- Job: an upright wall inside each side of a small robot's hull. It carries the deck and two signal-lamp boards. Two per robot, 6,000 a year, indoors.
- Datum: middle of the wall, top of the floor plate. The deck's underside is 62 mm up.
- Floor plate: slot 11.3 x 5.3 mm at the middle.
- Deck: notches in its side edge, 15.8 mm long and 5.4 mm deep, centred 19.25 mm to each side. The corner of an M3 nut in the deck hangs 0.7 mm below it at the middle, where a screw through the outer cover holds the deck.
- Lamp boards: 44 x 10.6 x 1.6 mm, 39.4 and 50.6 mm up. Each has three lamps at 12 mm pitch that shine outward through the wall, and 1.4 x 4.5 mm tapping screws at ±6 mm.
- A nut on the outer cover stands in the wall's plane, 6 mm forward and 10.5 mm up.
- Hands must reach plugs 20 and 26 mm rearward, 15 to 29 mm up.
- Load: about 1 N down, and 0.09 N m tipping lengthwise.

The load is small. The deck rests on the edge between the tabs, at most 11.5 mm from the screw at the middle that holds it down: 0.09 N m over 11.5 mm is 7.8 N. Laser-cut 5 mm acrylic is ample, and its thickness gives the tapping screws 2.9 mm of thread behind the board without breaking through.

Six 6.6 mm square windows pass the light, with 1.1 mm pilot holes between them. The outermost windows end 15.3 mm from the middle, so the wall can narrow to 17 mm each side. That waist, from 22 to 43 mm up, and the sloping flanks under it leave the plugs free. The outline is symmetrical, so one shape serves both sides of the robot.

Above the waist the wall widens to 54 mm for two 15.5 mm deck tabs, which keep the deck from sliding lengthwise. They are set apart so that it rests on the 23 mm of edge between them. One 11 mm tab enters the floor.

A 24 x 17 mm window clears the cover's nut. In the top edge a recess 6 mm wide and 0.7 mm deep takes the deck's nut, which a flat edge would push up out of line with its screw.

The model, in CadQuery:

```python
"""Lamp wall. x runs rearward from its middle, and y up from the ground, which is 15 mm below the top of the floor plate."""

import cadquery as cq

THICK = 5
LEAD_IN = 0.8  # at the tip of each tab
PILOT = 1.1  # for the 1.4 tapping screws of the modules
FLOOR_Z, DECK_Z = 10, 77  # undersides
FLOOR_TOP = FLOOR_Z + THICK
DECK_TOP = DECK_Z + THICK
TAB = 11
WALL_HALF, WALL_FOOT, WALL_WAIST, WALL_NOTCH = 27, 25, 17, 11.5
WALL_WINDOW, WALL_WINDOW_Z = (24, 17), 28.5
NUT_SEAT = (6, 0.7)  # in the top of each lamp wall: the deck nut lies on it, level with its screw
LED_PITCH, LED_ZS, LED_WINDOW = 12, (54.4, 65.6), 6.6
LED_SCREW_AT = LED_PITCH / 2
SIDES = (-1, 1)  # front, rear


def mirrored(half):
    """An outline from its half at +x."""
    return half + [(-x, y) for x, y in half[::-1]]


outline = mirrored([
    # floor tab
    (TAB / 2 - LEAD_IN, FLOOR_Z),
    (TAB / 2, FLOOR_Z + LEAD_IN),
    (TAB / 2, FLOOR_TOP),
    # side
    (WALL_FOOT, FLOOR_TOP),
    (WALL_FOOT, 20),
    (WALL_WAIST, 37),
    (WALL_WAIST, 58),
    (WALL_HALF, 60),
    # deck tab
    (WALL_HALF, DECK_TOP - LEAD_IN),
    (WALL_HALF - LEAD_IN, DECK_TOP),
    (WALL_NOTCH + LEAD_IN, DECK_TOP),
    (WALL_NOTCH, DECK_TOP - LEAD_IN),
    (WALL_NOTCH, DECK_Z),
    # nut seat
    (NUT_SEAT[0] / 2, DECK_Z),
    (NUT_SEAT[0] / 2, DECK_Z - NUT_SEAT[1]),
])

window = (
    cq.Sketch()
    .push([(0, WALL_WINDOW_Z)])
    .rect(*WALL_WINDOW)
    .reset()
    .vertices()
    .fillet(1.5)
)

wall = cq.Workplane("XY").polyline(outline).close().extrude(THICK)
wall = wall.cut(cq.Workplane("XY").placeSketch(window).extrude(THICK))

# a window for each lamp
wall = wall.cut(
    cq.Workplane("XY")
    .pushPoints([(i * LED_PITCH, z) for z in LED_ZS for i in (-1, 0, 1)])
    .rect(LED_WINDOW, LED_WINDOW)
    .extrude(THICK)
)
wall = wall.cut(
    cq.Workplane("XY")
    .pushPoints([(s * LED_SCREW_AT, z) for z in LED_ZS for s in SIDES])
    .circle(PILOT / 2)
    .extrude(THICK)
)

result = wall
```
